Last gear and output shaft of a micro RC servo; 200,000 a year. Heights from the lid's lower thrust face, in mm.

- Driver: nylon pinion 3.0 away, 8 teeth, module 0.2, 25°, shift +0.3, from −3.1 to −0.03. Its own wheel, 4.59 across, lies below −3.1.
- Lid: bore 3.10, from 0 to 1.7. The gear goes in from below.
- Stops: a half sleeve round the bore, radius 1.55 to 2.1, from 0 to 0.7, on the driver's side, ends at ±90°. Wanted: 70° each way.
- Sensor shaft: 0.6 diameter, top at −0.4, one flat 0.2 from the axis over the last 1.8, facing the driver. No play allowed.
- An idling gear on that shaft ends at −3.4.
- Horn: 28-tooth serration, 3.05 over 2.9, from 1.8 up; 1 mm thread-forming screw. Pushrod pulls at 5 radius, height 2.9.
- 11.2 mN·m at worst.

Gear, bearing, horn seat and stop all share one axis, so they are moulded as one piece in acetal, which slides well and keeps its size.

With 3.0 mm centres the wheel has 22 teeth. At 11.2 mN·m they carry 11.2 / 2.2 = 5.1 N, spread over a 2.7 mm face. Above them a journal of 3.07 mm runs in the lid with 0.03 mm of play. The serration is 3.05 mm, so it passes the bore, and a 0.8 mm pilot takes the horn's screw.

The stop lug is 40 degrees wide and lies opposite the mesh. From there it turns 70 degrees to either end of the sleeve.

The socket for the sensor shaft is 0.01 mm tight and has one flat, so lug and sensor can't be put together wrongly. Its hub is only 1.2 mm across, to pass the driver's 4.59 mm wheel. The part is gated at the free tip, where nothing runs.

The part in build123d (millimetres):

```python
"""Output gear. The part's z = 0 is the wheel's lower face, 2.9 below the lid's lower thrust face.
The Z_ constants are heights in the whole servo, where that thrust face lies at 18.6."""

import math
from build123d import *

JOURNAL_PLAY = 0.03
PRESS = 0.01
LEAD_IN = 0.15
Z_ROOF = 19.3
LUG_GAP = 0.15
Z_DECK = 12.1
MESHES = [(0.12, 8, 22, 0.7, 0.015), (0.12, 9, 39, 0.7, 0.02), (0.15, 9, 31, 0.8, 0.02), (0.15, 11, 29, 1.3, 0.015), (0.2, 8, 22, 2.7, 0.02)]
THIRD_PINION_FACE = 1.0  # the length that meshes
PRESSURE_ANGLE = 25
SHIFT, PINION_ADDENDUM, WHEEL_ADDENDUM, TIP_CLEARANCE = 0.3, 1.2, 0.8, 0.2  # in modules; addenda include the shift
TIER_GAP, THRUST_PLAY, END_PLAY = 0.2, 0.03, 0.1  # a stack floats three thrust plays, so that no two wheels meet
BORE_LEAD_IN = 0.1
FACES = [mesh[3] for mesh in MESHES]
Z_TIERS = [Z_DECK + TIER_GAP * k + sum(FACES[1:k]) for k in range(1, len(MESHES))]
Z_WHEEL = [Z_TIERS[1], *Z_TIERS]  # the first gear stands on its pinion, its wheel level with the third
Z_WHEEL_TOP = [z + face for z, face in zip(Z_WHEEL, FACES)]
Z_THRUST = Z_WHEEL_TOP[4] + TIER_GAP
JOURNAL_D, Z_SPLINE = 3.1, 20.4
THRUST_D, HUB_D = 3.7, 1.2  # the output gear's upper and lower thrust faces
SPLINE_D, SPLINE_ROOT, SPLINE_TEETH, Z_SPLINE_TOP = 3.05, 2.9, 28, 22.5  # the horn's serration, its count
TIP_D, Z_TIP, SPLINE_BEVEL = 1.7, 23.2, 0.2
HORN_PILOT, HORN_PILOT_DEEP = 0.8, 2.6  # for the horn's 1 mm thread-forming screw
HUB_H = Z_WHEEL[4] - Z_WHEEL[3] - THIRD_PINION_FACE - THRUST_PLAY
TRAVEL, LUG_R = 70, 2.04  # degrees each way to the stops
SHAFT_D = 0.6
Z_SHAFT_TOP = 18.2
SHAFT_FLAT = 0.2
SHAFT_FLAT_L = 1.8
UP = (Align.CENTER, Align.CENTER, Align.MIN)
DOWN = (Align.CENTER, Align.CENTER, Align.MAX)
FROM_X = (Align.MIN, Align.CENTER)


def level(z):
    return Plane.XY.offset(z)


def polar(r, degrees):
    return r * math.cos(math.radians(degrees)), r * math.sin(math.radians(degrees))


def d_outline(plane, d, flat):
    """A round with one flat, which faces +X."""
    with BuildSketch(plane) as outline:
        Circle(d / 2)
        with Locations((flat, 0)):
            Rectangle(d, d, align=FROM_X, mode=Mode.SUBTRACT)
    return outline.sketch


def toothing(module, teeth, shift, addendum, dedendum, backlash):
    """Involute spur teeth with fully rounded roots, the first one on +X."""
    alpha = math.radians(PRESSURE_ANGLE)
    pitch_r = module * teeth / 2
    base_r, tip_r, root_r = pitch_r * math.cos(alpha), pitch_r + module * addendum, pitch_r - module * dedendum

    def roll(r):
        return math.acos(min(base_r / r, 1))

    def half_angle(r):
        return (math.pi / 2 + 2 * shift * math.tan(alpha) - backlash / module / 2) / teeth + math.tan(alpha) - alpha - math.tan(roll(r)) + roll(r)

    def flank(r, side, turn=0.0):
        return polar(r, turn + side * math.degrees(half_angle(r)))

    # The root's round touches both flanks at their foot
    foot_r = root_r
    for _ in range(10):
        gap = math.pi / teeth - half_angle(foot_r)
        foot_r = root_r / (math.cos(gap) - math.sin(gap) * math.tan(math.pi / 4 - (gap + roll(foot_r)) / 2))
    start_r, pitch = max(base_r, foot_r), 360 / teeth
    radii = [start_r + (tip_r - start_r) * (k / 4) ** 1.5 for k in range(5)]
    tooth = [Edge.make_three_point_arc(*[flank(r, side) for r in radii[k:k + 3]]) for side in (-1, 1) for k in (0, 2)]
    tooth += [Edge.make_line(flank(tip_r, -1), flank(tip_r, 1)), Edge.make_three_point_arc(flank(foot_r, 1), polar(root_r, pitch / 2), flank(foot_r, -1, pitch))]
    if foot_r < base_r:
        tooth += [Edge.make_line(flank(foot_r, side), flank(base_r, side)) for side in (-1, 1)]
    return Face(Wire([edge.rotate(Axis.Z, k * pitch) for k in range(teeth) for edge in tooth]))


def wheel_teeth(mesh):
    module, _, teeth, _, backlash = MESHES[mesh]
    return toothing(module, teeth, -SHIFT, WHEEL_ADDENDUM, PINION_ADDENDUM + TIP_CLEARANCE, backlash)


base, face = Z_WHEEL[4], FACES[4]
with BuildPart() as gear:
    extrude(wheel_teeth(4), face, dir=(0, 0, 1))
    Cylinder(HUB_D / 2, HUB_H, align=DOWN)
    Cylinder(THRUST_D / 2, Z_THRUST - THRUST_PLAY - base, align=UP)
    Cylinder((JOURNAL_D - JOURNAL_PLAY) / 2, Z_SPLINE - base, align=UP)
    with BuildSketch(level(Z_SPLINE - base)):
        with BuildLine():
            quarter, mean = 90 / SPLINE_TEETH, (SPLINE_D + SPLINE_ROOT) / 2
            for k, crown in enumerate([SPLINE_D, SPLINE_ROOT] * SPLINE_TEETH):
                ThreePointArc(polar(mean / 2, (2 * k - 1) * quarter), polar(crown / 2, 2 * k * quarter), polar(mean / 2, (2 * k + 1) * quarter))
        make_face()
    extrude(amount=Z_SPLINE_TOP - Z_SPLINE)
    # The serration's end is bevelled, for the lid's bore and the horn
    with BuildSketch(Plane.XZ):
        with Locations((JOURNAL_D / 2, Z_SPLINE_TOP - base)):
            Polygon((0, 0), (-SPLINE_BEVEL, 0), (0, -SPLINE_BEVEL), align=None)
    revolve(axis=Axis.Z, mode=Mode.SUBTRACT)
    with Locations((0, 0, Z_SPLINE_TOP - base)):
        Cylinder(TIP_D / 2, Z_TIP - Z_SPLINE_TOP, align=UP)
    chamfer(gear.edges().group_by(Axis.Z)[-1], LEAD_IN)
    with Locations((0, 0, Z_TIP - base)):
        Hole(HORN_PILOT / 2, HORN_PILOT_DEEP)
    # Stop lug opposite the mesh
    with BuildSketch(level(face)):
        Polygon((0, 0), polar(2 * LUG_R, 90 + TRAVEL), polar(2 * LUG_R, 270 - TRAVEL), align=None)
        Circle(LUG_R, mode=Mode.INTERSECT)
    extrude(amount=Z_ROOF - LUG_GAP - Z_WHEEL_TOP[4])
    # Socket that is pressed on the potentiometer shaft; its one flat lies opposite the lug
    r = (SHAFT_D - PRESS) / 2
    with Locations((0, 0, -HUB_H)):
        Cylinder(r, Z_SHAFT_TOP - SHAFT_FLAT_L + END_PLAY - base + HUB_H, align=UP, mode=Mode.SUBTRACT)
        Cone(r + BORE_LEAD_IN, r, BORE_LEAD_IN, align=UP, mode=Mode.SUBTRACT)
    extrude(d_outline(level(0), 2 * r, SHAFT_FLAT - PRESS / 2), Z_SHAFT_TOP - base, mode=Mode.SUBTRACT)

result = gear.part
```
